This plate holds a 1 g camera motor by its front end. Datum: the motor axis and the plate's front face, which seats on the camera's wall; angles run from the X axis.

- Behind it: a steel can, 7.0 mm across, with flats 5.8 mm apart, parallel to X. The plate is fixed to it for good.
- A bush comes through from behind. Its head is 3.41 mm across, stands 0.5 mm out of the front face and centres the motor in the camera; a 3.58 mm shoulder stops on the plate's back.
- Two pegs, 0.76 mm across, stand 0.25 mm out of the can, 2.4 mm from the axis at -9° and -153°.
- An M1.4 screw at 13°, 5.4 mm out; its seat is 2.6 mm behind the datum face.
- A ledge around 152°, from 4.4 mm out, takes sheet up to 0.35 mm. The motor is turned in under it.

Within 4 mm of the axis, stay inside ±3.0 mm across the flats; elsewhere, inside 7.2 mm radius. A knock puts 5 N on the plate. We need 1,000,000 a year.

One piece of sheet has to reach two levels, so I stamp it from 0.3 mm DC01 strip in a progressive die with two bends. The thickness fits the 0.35 mm ledge, and mild steel can be laser-spotted to the can. Nickel, 3 µm, protects it.

The centre hole is shaved to 3.406 mm; the nickel closes it to 3.40 mm, which grips the bush head by 0.01 mm. Two 0.8 mm holes take the pegs and set the angle.

The tongue reaches 5.3 mm from the axis, 0.9 mm under the ledge. The ear is 4 mm wide and steps back 2.6 mm; its wall clears the can by 0.25 mm. With half the knock at the screw, its root sees 2.5 × 1.9 / (4 × 0.3²/6) = 79 MPa.

The slot is 1.6 mm wide and follows a 20° arc about the axis, which leaves the plate 10° of turn each way from the screw. The tongue needs 15° or more to come clear of the ledge, so the motor is turned in first and the screw goes in after. The carrier strip is cut off at the flats, where its stubs stand 0.04 mm proud: 5.88 mm in all.

CAD program (OpenSCAD, mm):

```openscad
// Mounting plate. Its back lies on z = 0; the ear steps down beside the cans.

$fn = 180;
eps = 0.01;

CLAWS = 5;
CLAW_PITCH = 360 / CLAWS;
STEP = CLAW_PITCH / 4;  // 18 degrees: one full step of the motor
BEND_R = 0.15;
YOKE_CLAW_AT = -STEP / 2;  // -9 degrees, where the first peg stands
CAN_D = 7.0;
FLATS = 5.8;  // across the flats, as on the can
PLATE_T = 0.3;
PLATE_HOLE_D = 0.8;
PLATE_HOLE_R = 2.4;
PLATE_HOLE_ANGLES = [YOKE_CLAW_AT, YOKE_CLAW_AT - 2 * CLAW_PITCH];
TONGUE_R = 5.3;
TONGUE_SIDE_AT = 213;  // the long edge: its normal, and its distance from the axis
TONGUE_SIDE_OFF = 3.4;
TONGUE_BACK_AT = 68;  // the short edge, likewise
TONGUE_BACK_OFF = 1.55;
PLATE_CORNER_R = 0.4;
NECK_R = 0.5;
DIE_ROLL = 0.06;  // the cut edges are rounded on the front face
CARRIER_W = 1.2;  // a stub on each flat, where the punches of the outline meet
CARRIER_STUB = 0.04;
EAR_AT = 13;
EAR_W = 4.0;
EAR_WALL = 4.05;  // outer face of the step, from the axis
EAR_STEP = 2.6;
EAR_R = 6.5;
EAR_CORNER_R = 1.0;
SLOT_R = 5.4;  // for the camera's M1.4 screw; about the axis, for 10 degrees of turn each way
SLOT_W = 1.6;
SLOT_ARC = 20;

knee = PLATE_T + BEND_R;

// The cut edge of the sheet, from back to front: [inset, height].
ROLL_STEPS = 8;
cut_edge = [
    [0, 0],
    for (i = [0:ROLL_STEPS])
        let (a = 90 * i / ROLL_STEPS)
        [DIE_ROLL * (1 - cos(a)), PLATE_T - DIE_ROLL * (1 - sin(a))]
];

function polar(r, angle) = r * [cos(angle), sin(angle)];

// Points of an arc; skip = 1 leaves out both ends.
function arc(centre, r, from, to, skip = 0) =
    let (n = ceil(abs(to - from) * $fn / 360))
    [for (i = [skip:1:n - skip]) centre + polar(r, from + (to - from) * i / n)];

function at_height(points, z) = [for (p = points) [p.x, p.y, z]];

// A solid through rings of equally many points, counterclockwise seen from the last ring.
module skin(rings) {
    n = len(rings[0]);
    last = len(rings) - 1;
    polyhedron(
        points = [for (ring = rings) each ring],
        faces = [
            [for (i = [0:n - 1]) i],
            [for (i = [n - 1:-1:0]) last * n + i],
            for (k = [0:last - 1], i = [0:n - 1])
                let (a = k * n + i, b = k * n + (i + 1) % n)
                each [[a, a + n, b + n], [a, b + n, b]]
        ],
        convexity = 6
    );
}

// The flat face of the mounting plate, as far as the first bend, drawn in by inset.
function plate_face(inset) =
    let (
        can_r = CAN_D / 2,
        corner_c = can_r - PLATE_CORNER_R,
        neck_c = can_r + NECK_R,
        tongue_c = TONGUE_R - PLATE_CORNER_R,
        corner_r = PLATE_CORNER_R - inset,
        neck_r = NECK_R + inset,
        flat_at = asin((FLATS / 2 - PLATE_CORNER_R) / corner_c),
        ear_neck = asin((EAR_W / 2 + NECK_R) / neck_c),
        back_neck = TONGUE_BACK_AT + acos((TONGUE_BACK_OFF + NECK_R) / neck_c),
        back_corner = TONGUE_BACK_AT + acos((TONGUE_BACK_OFF - PLATE_CORNER_R) / tongue_c),
        side_corner = TONGUE_SIDE_AT - acos((TONGUE_SIDE_OFF - PLATE_CORNER_R) / tongue_c),
        heel = TONGUE_SIDE_AT + acos((TONGUE_SIDE_OFF - inset) / (can_r - inset)),
        ear_end = polar(EAR_WALL - knee, EAR_AT),
        ear_side = polar(EAR_W / 2 - inset, EAR_AT + 90)
    )
    concat(
        // ear
        [ear_end - ear_side, ear_end + ear_side],
        arc(polar(neck_c, EAR_AT + ear_neck), neck_r, EAR_AT - 90, EAR_AT + ear_neck - 180),
        // upper flat
        arc(polar(corner_c, flat_at), corner_r, flat_at, 90),
        arc(polar(corner_c, 180 - flat_at), corner_r, 90, 180 - flat_at),
        // tongue
        arc(polar(neck_c, back_neck), neck_r, back_neck - 180, TONGUE_BACK_AT - 180),
        arc(polar(tongue_c, back_corner), corner_r, TONGUE_BACK_AT, back_corner),
        arc([0, 0], TONGUE_R - inset, back_corner, side_corner, skip = 1),
        arc(polar(tongue_c, side_corner), corner_r, side_corner, TONGUE_SIDE_AT),
        [polar(can_r - inset, heel)],
        arc([0, 0], can_r - inset, heel, 180 + flat_at, skip = 1),
        // lower flat
        arc(polar(corner_c, 180 + flat_at), corner_r, 180 + flat_at, 270),
        arc(polar(corner_c, -flat_at), corner_r, -90, -flat_at),
        arc([0, 0], can_r - inset, -flat_at, EAR_AT - ear_neck, skip = 1),
        arc(polar(neck_c, EAR_AT - ear_neck), neck_r, EAR_AT - ear_neck + 180, EAR_AT + 90)
    );

// The ear beyond the second bend, along X, drawn in by inset.
function ear_face(inset) =
    let (
        corner_c = EAR_R - EAR_CORNER_R,
        corner_at = asin((EAR_W / 2 - EAR_CORNER_R) / corner_c),
        start = EAR_WALL + BEND_R,
        side = EAR_W / 2 - inset
    )
    concat(
        [[start, -side]],
        arc(polar(corner_c, -corner_at), EAR_CORNER_R - inset, -90, -corner_at),
        arc([0, 0], EAR_R - inset, -corner_at, corner_at, skip = 1),
        arc(polar(corner_c, corner_at), EAR_CORNER_R - inset, corner_at, 90),
        [[start, side]]
    );

// Half the section of a punched opening, with its rounded front edge.
module punch_section(r) {
    polygon(concat(
        [[0, -eps], [r, -eps]],
        [for (p = cut_edge) [r + p.x, p.y]],
        [[r + DIE_ROLL, PLATE_T + eps], [0, PLATE_T + eps]]
    ));
}

module punch(d) {
    rotate_extrude() punch_section(d / 2);
}

module slot_punch() {
    rotate(-SLOT_ARC / 2)
        rotate_extrude(angle = SLOT_ARC)
            translate([SLOT_R, 0])
                union() {
                    punch_section(SLOT_W / 2);
                    mirror([1, 0]) punch_section(SLOT_W / 2);
                }
    for (angle = [-SLOT_ARC / 2, SLOT_ARC / 2])
        rotate(angle) translate([SLOT_R, 0, 0]) punch(SLOT_W);
}

module flat_plate() {
    difference() {
        skin([for (p = cut_edge) at_height(plate_face(p.x), p.y)]);
        translate([0, 0, -eps])
            cylinder(d = BUSH_HEAD_D, h = PLATE_T + 2 * eps);
        for (angle = PLATE_HOLE_ANGLES)
            translate(polar(PLATE_HOLE_R, angle)) punch(PLATE_HOLE_D);
    }
}

BUSH_HEAD_D = 3.4;

// The step between plate and ear: a right-angled bend, the wall, and a bend back.
module ear_step() {
    n = ceil($fn / 4);
    first = [EAR_WALL - knee, -BEND_R];
    second = [EAR_WALL + BEND_R, knee - EAR_STEP];
    section = concat(
        [for (p = cut_edge) [EAR_W / 2 - p.x, p.y]],
        [for (i = [len(cut_edge) - 1:-1:0]) [cut_edge[i].x - EAR_W / 2, cut_edge[i].y]]
    );
    skin([
        [for (s = section) [first.x - eps, s.x, s.y]],
        for (i = [0:n])
            let (a = 90 - 90 * i / n)
            [for (s = section)
                let (p = first + polar(BEND_R + s.y, a))
                [p.x, s.x, p.y]],
        for (i = [0:n])
            let (a = 180 + 90 * i / n)
            [for (s = section)
                let (p = second + polar(knee - s.y, a))
                [p.x, s.x, p.y]],
        [for (s = section) [second.x + eps, s.x, s.y - EAR_STEP]]
    ]);
}

module slotted_ear() {
    translate([0, 0, -EAR_STEP])
        difference() {
            skin([for (p = cut_edge) at_height(ear_face(p.x), p.y)]);
            slot_punch();
        }
}

module carrier_stubs() {
    for (angle = [90, 270])
        rotate(angle)
            translate([FLATS / 2 - DIE_ROLL - eps, -CARRIER_W / 2, 0])
                cube([DIE_ROLL + CARRIER_STUB + eps, CARRIER_W, PLATE_T]);
}

union() {
    flat_plate();
    rotate(EAR_AT) {
        ear_step();
        slotted_ear();
    }
    carrier_stubs();
}
```
